This part closes a milling spindle's nose, which points down among chips and coolant; the rotor turns at 10,000 rpm. 300 a year. Datum: the housing's front face and side port (0°, counter-clockwise from behind).

- Fit and seal in the housing's 80 mm bore; hold a bearing's outer ring, 73.2 mm inside, 13 mm behind, against 0.2 kN forward.
- Surround the rotor: 66.5 mm across from 20.5 to 0.5 mm ahead, then 72.5 mm to 8 mm behind.
- Guard it with 1 bar air from a 3 mm duct (radius 50, −11°); drain leakage.
- Vent oil mist to a 3.3 mm hole in the bore, 10 mm behind, at 14°.
- On a 102 mm circle, pass six M6 head screws (22°, every 60°), use three M6 housing threads (55°, 175°, 280°) and take M6 jacking screws (112°, 292°).
- Carry a pipe by M6 screws on 106 mm, at −59° and −22°.
- Stay within 135 mm across.

One turned ring can clamp the bearing, guard the nose and join the ducts. I cut it from tempered 42CrMo4 tube, since 300 a year then need no casting pattern.

The joint face and the spigot's end are ground. The spigot is 13.02 mm long, so it meets the bearing 0.02 mm before the joint closes. An O-ring groove seals it in the housing, and a 3 mm hole lets the mist out.

Bores of 67 and 73 mm leave 0.25 mm round the rotor's two diameters. An 8 mm wide groove spreads the air round the front one, fed by a drilling from the rim that meets a hole continuing the duct. The step between the bores leaves a 2.5 mm sump, from which two 3.5 mm drains fall at 5° to the rim.

In the 11 mm flange, 6.5 mm counterbores hide the M6 heads and leave 4.5 mm under them. The boss is 85 mm across, which keeps it 2.7 mm clear of the counterbores.

CAD program (CadQuery, mm):

```python
"""Front cover."""

from math import cos, radians, sin, tan
import cadquery as cq

PITCH = {4: 0.7, 6: 1}  # of the tapped holes
EDGE = 0.5


def spaced(count, start=0):
    return [start + 360 * i / count for i in range(count)]


def on_front(circle, angles):
    """Points on the front workplane, whose y runs against the part's."""
    return [(circle / 2 * cos(radians(a)), -circle / 2 * sin(radians(a))) for a in angles]


def turned(axis, angle):
    return cq.Location((0, 0, 0), axis, angle)


def on_rim(d, z, angle, rise=0):
    """Place on a diameter; a hole from there climbs toward the axis by `rise` degrees."""
    return turned((0, 0, 1), angle) * cq.Location((d / 2, 0, z)) * turned((0, 1, 0), 90 + rise)


FRONT_BORE = 80
NOSE_Z = 10
HOUSING_Z = 32
FRONT_PAIR_Z = 45
FLANGE_D = 116
BOLT_CIRCLE, BOLT_HOLE, BOLT_ANGLES, JACK_ANGLES, COVER_ANGLES = 102, 6.6, spaced(6, 22), spaced(2, 112), (55, 175, 280)
DUCT_CIRCLE, DUCT_D, AIR_ANGLE = 100, 3, -11
RETURN_ANGLE = 14
RETURN_Z = 10
COVER_T, BOSS_D, BOSS_FACE, COVER_BORE, RIM_HOLE_Z = 11, 85, NOSE_Z - HOUSING_Z, 67, -5
SPIGOT_D, SPIGOT_BORE = FRONT_BORE - 0.04, 73
SPIGOT_L = FRONT_PAIR_Z - HOUSING_Z + 0.02  # ground to nip the outer rings by 0.02
SUMP_FLOOR, DRAIN_OFFSET, DRAIN_FALL, AIR_SLOPE = -3, 2.8, 5, 10
BRACKET_CIRCLE, BRACKET_ANGLES = 106, (-59, -22)  # these holes carry the head's coolant pipe
COVER_HOLES = on_front(BOLT_CIRCLE, [*BOLT_ANGLES, *COVER_ANGLES])
JACK_TAPS = on_front(BOLT_CIRCLE, JACK_ANGLES)
BRACKET_TAPS = on_front(BRACKET_CIRCLE, BRACKET_ANGLES)


def disc(d, z0, z1):
    return cq.Workplane("XY", origin=(0, 0, z0)).circle(d / 2).extrude(z1 - z0)


def groove(mouth, root, z, width):
    return cq.Workplane("XY", origin=(0, 0, z)).circle(max(mouth, root) / 2).circle(min(mouth, root) / 2).extrude(width)


def drill(place, d, depth, mouth=()):
    """A drill with a 118 degree point; `mouth` lists the wider (diameter, z) steps up to the surface."""
    outline = [(0, -depth - d / 2 * tan(radians(31))), (d, -depth), *mouth]
    outline += [(outline[-1][0], 1), (0, 1)]
    tool = cq.Workplane("XZ").polyline([(w / 2, z) for w, z in outline]).close().revolve(360, (0, 0, 0), (0, 1, 0))
    return tool.val().moved(place)


# boss, flange and spigot
cover = (
    disc(BOSS_D, BOSS_FACE, -COVER_T).faces("<Z").edges().chamfer(1)
    .union(disc(FLANGE_D, -COVER_T, 0).edges("%CIRCLE").chamfer(EDGE))
    .union(disc(SPIGOT_D, 0, SPIGOT_L).faces(">Z").edges().chamfer(EDGE))
)

# stepped bore
cover = (
    cover.cut(disc(COVER_BORE, BOSS_FACE, SPIGOT_L))
    .cut(disc(SPIGOT_BORE, SUMP_FLOOR, SPIGOT_L))
    .edges(cq.selectors.RadiusNthSelector(0)).chamfer(0.3)
    .faces(">Z").edges(cq.selectors.RadiusNthSelector(0)).chamfer(EDGE)
)

# spigot seal and air grooves
cover = cover.cut(groove(SPIGOT_D, 77.6, 3, 2)).cut(groove(COVER_BORE, 70, -15, 8))

# counterbored bolt holes and tapped holes, from the front of the flange
front = cq.Workplane(cq.Plane(origin=(0, 0, -COVER_T), xDir=(1, 0, 0), normal=(0, 0, -1)))
cover = (
    cover.copyWorkplane(front).pushPoints(COVER_HOLES).hole(BOLT_HOLE)
    .copyWorkplane(front).pushPoints(COVER_HOLES).cskHole(11, 11.6, 90, depth=6.5)
    .copyWorkplane(front).pushPoints(JACK_TAPS + BRACKET_TAPS).cskHole(6, 6 + PITCH[6], 90)
)

# air feed, and the tapped cross hole that leads it to the air groove
air_feed = turned((0, 0, 1), AIR_ANGLE) * cq.Location((DUCT_CIRCLE / 2, 0, 0))
air_cross = on_rim(FLANGE_D, RIM_HOLE_Z, AIR_ANGLE, -AIR_SLOPE)
air_thread = [(4 - PITCH[4], -6), (4, -6), (4, -PITCH[4] / 2), (4 + PITCH[4], 0)]
cover = cover.cut(drill(air_feed, DUCT_D, 6.5)).cut(drill(air_cross, 4 - PITCH[4], 24.5, air_thread))

# drains and spigot return
for y in (-DRAIN_OFFSET, DRAIN_OFFSET):
    drain = cq.Location((FLANGE_D / 2, y, RIM_HOLE_Z)) * turned((0, 1, 0), 90 + DRAIN_FALL)
    cover = cover.cut(drill(drain, 3.5, 22.5))
cover = cover.cut(drill(on_rim(SPIGOT_D, RETURN_Z, RETURN_ANGLE), DUCT_D, 5))

result = cover
```
